Closing the rear of the oil cylinder that releases a milling spindle's tool, this part holds 40 bar, stops the returning piston and lets its 20 mm rod out to an air hose. The cylinder is 120 mm across with an 80 mm bore; measured forward from its end face, the piston must come to rest at 10 mm, where it touches with a hub 30 mm across, while the rest of its face lies at 11 mm, has to be seen there by an M8x1 inductive switch, and takes oil from a G1/4 hose to start its stroke. About 300 a year are needed, and the oil unit must come off the spindle without being opened.

Oil pushes the cap off with 4 × π/4 × (80² − 20²) = 18,800 N. Eight M6 screws on a 109 mm circle hold it. Four long ones reach through to the spindle and carry 4.7 kN each. The other four end in the cylinder, and keep it closed when the long ones are out.

On that circle, an 11 mm counterbore would just touch the 60 mm radius of the rim and leave no wall. The heads therefore lie in notches open to the side, 6.5 mm deep, with 9.5 mm of the 16 mm flange left under them.

The cap is turned from C45. Its 10 mm spigot centres it, carries an O-ring and is the piston's stop. A groove in the bore takes the rod's seal.

The oil hole, 25 mm from the axis, and the switch, at 28, both lie outside the piston's hub. Oil can therefore enter, and the switch see the face, while the piston rests.

The model, in CadQuery:

```python
"""Cylinder cap. Z runs rearward from the spindle's tool face; the cylinder's end face lies at CAP_Z."""

import cadquery as cq

G1_4 = (13.16, 1.337)  # diameter, pitch
SENSOR_M8 = (8, 1)
SLIDE = 0.025
CYLINDER_R = 60
CAP_Z = 666
END_Z = 682
NOTCH_W = 11
NOTCH_DEPTH = 6.5
PISTON_R = 40
SPIGOT_Z = 656
ROD_R = 10
OIL_R = 25
OIL_A = 240
TIE_R, TIES, TIE_A = 54.5, 8, 33  # every other screw only holds the cap, so that the cylinder comes off closed
CAP_SEAL = (PISTON_R - 2.4, PISTON_R, SPIGOT_Z + 2, 4)  # floor, mouth, z, width
ROD_SEAL = (ROD_R + 1.7, ROD_R, 670, 2.8)

# flange, spigot and rod bore
spigot = (
    cq.Workplane("XY", origin=(0, 0, SPIGOT_Z))
    .circle(PISTON_R - SLIDE)
    .extrude(CAP_Z - SPIGOT_Z)
)
cap = (
    cq.Workplane("XY", origin=(0, 0, CAP_Z))
    .circle(CYLINDER_R)
    .extrude(END_Z - CAP_Z)
    .faces("<Z").edges().chamfer(1)
    .union(spigot)
    .faces(">Z").workplane(origin=(0, 0, END_Z))
    .hole(2 * (ROD_R + SLIDE))
    .faces("<Z or >Z").edges().chamfer(0.5)
)

# seal grooves
for floor, mouth, z, width in (CAP_SEAL, ROD_SEAL):
    cap = cap.cut(
        cq.Workplane("XY", origin=(0, 0, z))
        .circle(max(floor, mouth))
        .circle(min(floor, mouth))
        .extrude(width)
    )

# ties, oil port and piston sensor
cap = (
    cap.faces(">Z").workplane(origin=(0, 0, END_Z))
    .polarArray(TIE_R, TIE_A, 360, TIES)
    .hole(6.6)
    .faces(">Z").workplane(origin=(0, 0, END_Z))
    .polarArray(OIL_R, OIL_A, 360, 1)
    .cboreHole(11.8, G1_4[0], 12.5)
    .faces(">Z").workplane(origin=(0, 0, END_Z))
    .polarArray(28, 82, 360, 1)
    .cboreHole(7, SENSOR_M8[0], 14)
)

# notches for the screw heads
notches = (
    cq.Workplane("XY", origin=(0, 0, END_Z))
    .polarArray(TIE_R + 5, TIE_A, 360, TIES)
    .slot2D(10 + NOTCH_W, NOTCH_W)
    .extrude(-NOTCH_DEPTH)
)

result = cap.cut(notches)
```
